- After winding, this piece closes one stator slot's mouth and separates the two coils that share the slot.
- Needed: 240,000 a year.
- Distances run along the tooth from the motor's axis, or sideways from the tooth's middle. The two teeth stand 30 degrees apart.
- Slot liner: its lips have their inner face at 41.87 mm and end 9.3 mm sideways. On the slot's floor its inner face is at 54.33 mm. It is 60 mm long.
- Coils: the first wire layer comes down to 41.93 mm and reaches 6.63 mm sideways; the second comes down to 42.62 mm.
- A lane 3.3 mm wide stays free between the coils.
- It slides in from one end; the finished stator is varnished.
- Up to 230 V between coils; class F.

Closing the mouth and parting the coils take two walls, so the section is a T. Its foot slopes 15 degrees to each side, to lie flat on both lips. It never changes along the slot, so a glass-filled PBT profile sawn to 60 mm makes it, the same length as the liner.

The foot lies on the liner's lips and is 0.6 mm thick. Its top comes to 42.49 mm, just under the second wire layer at 42.62. It laps each lip by 2.5 mm and so ends 6.8 mm from the tooth's middle, clear of the first layer at 6.63. A wider foot would run into that wire.

The stem is 1 mm thick in the 3.3 mm lane, which leaves room to push it past uneven wires. It reaches the liner on the slot's floor, so the wedge cannot sink into the slot. Varnish holds it lengthwise.

The model, in CadQuery:

```python
"""Slot wedge."""

import math
import cadquery as cq

SLOTS = 12
SHEET = 0.5
LAMINATIONS = 110
STACK = LAMINATIONS * SHEET  # stator and rotor are stacked to this height within one sheet
SHOE_BACK = 41.6  # from the axis, along the tooth
SLOT_FLOOR = 54.6
LINER_T = 0.25
LINER_CUFF = 2.5  # stands out at each end of the stack, for the creepage from wire to iron
LINER_PLAY = 0.02
LINER_LIP = 9.3  # from the tooth's middle to the tip of its shoe
WEDGE_LAP = 2.5  # of the wedge's foot on each lip of the liner
WEDGE_FOOT = 0.6  # shuts the slot's mouth
WEDGE_STEM = 1  # parts the two coils of a slot


def tan(degrees):
    return math.tan(math.radians(degrees))


def polar(radius, degrees):
    return radius * math.cos(math.radians(degrees)), radius * math.sin(math.radians(degrees))


def turned(x, y, degrees):
    return polar(math.hypot(x, y), math.degrees(math.atan2(y, x)) + degrees)


def wedge_corners():
    """The T of the wedge in the slot about +x: its foot laps both lips of the liner, and its stem bears on the slot's floor."""
    half, inset = 180 / SLOTS, 2 * LINER_PLAY + LINER_T
    under, tip, stem = SHOE_BACK + inset, LINER_LIP - WEDGE_LAP, WEDGE_STEM / 2
    on_stem = lambda u, y: u / math.cos(math.radians(half)) - y * tan(half)
    side = [turned(under, tip, -half), turned(under + WEDGE_FOOT, tip, -half), (on_stem(under + WEDGE_FOOT, stem), -stem), (on_stem(SLOT_FLOOR - inset, stem), -stem)]
    return [(on_stem(under, 0), 0), *side, *[(x, -y) for x, y in reversed(side)]]


wedge = cq.Workplane("XY").polyline(wedge_corners()).close().extrude(STACK + 2 * LINER_CUFF)

result = wedge
```
